Design the gear that brings a motor's torque to the hollow input of a robot's slewing reducer. Heights are in mm from the robot's foot, on the slewing axis: the input's face is at 218, with a 72 mm bore as pilot, 3 mm deep before it narrows to 61 mm, and four M5 threads on an 84 circle; a 50x65x7 bearing, whose outer ring this gear must hold, lies at 214 to 221 on a 50 mm cable sleeve; and the mating pinion has 26 teeth of module 1.5, is 84 mm off the axis and is toothed from 204 to 218. It turns at up to 1,370 rpm in grease with peaks of 45 N m, in a chamber 136 mm across with its floor at 203, and 1,000 are needed a year.

The centre distance settles the teeth: 2 × 84 / 1.5 − 26 = 86, with a tip diameter of 132 mm, which leaves 2 mm to the chamber wall. The teeth are 13 mm wide, and the pinion's reach 1 mm past them below. The peak puts 45 / 0.0645 = 700 N on them, only 36 MPa over 13 × 1.5 mm before the form factor, so wear decides and not strength. Hence 16MnCr5, hobbed and case-hardened.

A hub 72 mm across rises 2.7 mm into the input's bore and centres the gear there. The bearing seat is bored into the same hub and leaves 3.5 mm of wall. Hub and seat are both ground after hardening, so the teeth run true to the sleeve. Below the seat the bore narrows to 61 mm: a 2 mm shoulder under the outer ring, still well clear of the sleeve. The four screws enter from below, with their heads sunk 5.5 mm so that nothing drags on the chamber floor.

The gear must seat on the input's face at 218 and nowhere else. The hub therefore ends at 220.7, 0.3 mm short of the step in the input's bore, and the seat goes down to 213.7, 0.3 mm below the bearing. A hub of the full 3 mm would have no play under that step, and a seat that began at 214 would leave none for the bearing, which reaches up to the same step at 221; either could then hold the gear off the face.

The model, in FreeCAD:

```python
"""Centre gear."""

import math
import FreeCAD as App
import Part
from FreeCAD import Vector

LEAD_IN = 0.5
CLEAR = {5: 5.5}
SINK = {5: 10}


def polar(r, angle, centre=(0, 0)):
    return centre[0] + r * math.cos(math.radians(angle)), centre[1] + r * math.sin(math.radians(angle))


def circle_of(d, count, first=0, centre=(0, 0)):
    """A bolt circle."""
    return [polar(d / 2, first + k * 360 / count, centre) for k in range(count)]


J1_MODULE, J1_GEAR_TEETH, J1_BACKLASH = 1.5, 86, 0.08
J1_TEETH_Z = (205, 218)
J1_GEAR_BOLTS = circle_of(84, 4, 45)
J1_GEAR_HUB = (72, 221)  # across; the step in the input's bore, up to which the bearing reaches
HUB_PLAY = 0.3  # between hub and step, and below the bearing, so that the gear seats on the input's face alone
B6810 = (50, 65, 7)
SEAT_GRIP = 0.015


def half_section(profile):
    """The face that a piece is turned from: (radius, z) in the XZ plane."""
    points = [Vector(r, 0, z) for r, z in profile]
    return Part.Face(Part.makePolygon(points + points[:1]))


def counterbore(shape, top, seat, bottom, m, points):
    """The shape with screw holes, their heads sunk from top up to seat."""
    for x, y in points:
        shape = shape.cut(Part.makeCylinder(SINK[m] / 2, seat - top, Vector(x, y, top)))
        shape = shape.cut(Part.makeCylinder(CLEAR[m] / 2, bottom - top, Vector(x, y, top)))
    return shape


def broken(profile, c=LEAD_IN):
    """The profile with its outer corners chamfered."""
    out = []
    for a, p, b in zip(profile[-1:] + profile[:-1], profile, profile[1:] + profile[:1]):
        into, away = (p[0] - a[0], p[1] - a[1]), (b[0] - p[0], b[1] - p[1])
        la, lb = math.hypot(*into), math.hypot(*away)
        square = abs(into[0] * away[1] - into[1] * away[0] - la * lb) < 1e-9
        if square and p[0] > 0 and min(la, lb) > 2.4 * c:
            out += [(p[0] - into[0] / la * c, p[1] - into[1] / la * c), (p[0] + away[0] / lb * c, p[1] + away[1] / lb * c)]
        else:
            out.append(p)
    return out


def stepped(outside, inside, c=LEAD_IN):
    """A half section from steps (diameter, from, to) outside and inside, both in rising z."""
    up = [(d / 2, z) for d, *span in outside for z in span]
    down = [(d / 2, z) for d, *span in inside for z in span][::-1]
    return broken(up + down, c)


def gear_tip(teeth):
    return J1_MODULE * (teeth + 2)


SECTION = stepped([(gear_tip(J1_GEAR_TEETH), *J1_TEETH_Z), (J1_GEAR_HUB[0], J1_TEETH_Z[1], J1_GEAR_HUB[1] - HUB_PLAY)],
                  [(61, J1_TEETH_Z[0], J1_GEAR_HUB[1] - B6810[2] - HUB_PLAY), (B6810[1] - SEAT_GRIP, J1_GEAR_HUB[1] - B6810[2] - HUB_PLAY, J1_GEAR_HUB[1] - HUB_PLAY)])


def spline(points):
    curve = Part.BSplineCurve()
    curve.interpolate(points)
    return curve.toShape()


def spur_teeth(teeth, z):
    """The outline of an involute gear at that height, with a tooth on +X."""
    pitch = J1_MODULE * teeth / 2
    base, root, tip = pitch * math.cos(math.radians(20)), pitch - 1.25 * J1_MODULE, pitch + J1_MODULE

    def involute(r):
        a = math.acos(min(base / r, 1))
        return math.tan(a) - a

    def half(r):
        return math.degrees((math.pi * J1_MODULE / 2 - J1_BACKLASH) / 2 / pitch + involute(pitch) - involute(r))

    def at(r, angle):
        return Vector(*polar(r, angle), z)

    radii, edges = (root, (root + pitch) / 2, pitch, (pitch + tip) / 2, tip), []
    step = 360 / teeth
    for k in range(teeth):
        a = k * step
        rise = [at(r, a - half(r)) for r in radii]
        fall = [at(r, a + half(r)) for r in radii[::-1]]
        edges += [spline(rise), Part.Arc(rise[-1], at(tip, a), fall[0]).toShape(), spline(fall),
                  Part.Arc(fall[-1], at(root, a + step / 2), at(root, a + step - half(root))).toShape()]
    return Part.Face(Part.Wire(edges))


gear = half_section(SECTION).revolve(Vector(0, 0, 0), Vector(0, 0, 1), 360)
# The seam of the blank lies in a gap between two teeth
gear.rotate(Vector(0, 0, 0), Vector(0, 0, 1), 180 / J1_GEAR_TEETH)
gear = counterbore(gear, J1_TEETH_Z[0], J1_TEETH_Z[0] + 5.5, J1_TEETH_Z[1] + 1, 5, J1_GEAR_BOLTS)
teeth = spur_teeth(J1_GEAR_TEETH, J1_TEETH_Z[0] - 1).extrude(Vector(0, 0, J1_GEAR_HUB[1] - J1_TEETH_Z[0] + 2))

result = gear.common(teeth)
Part.show(result)
```
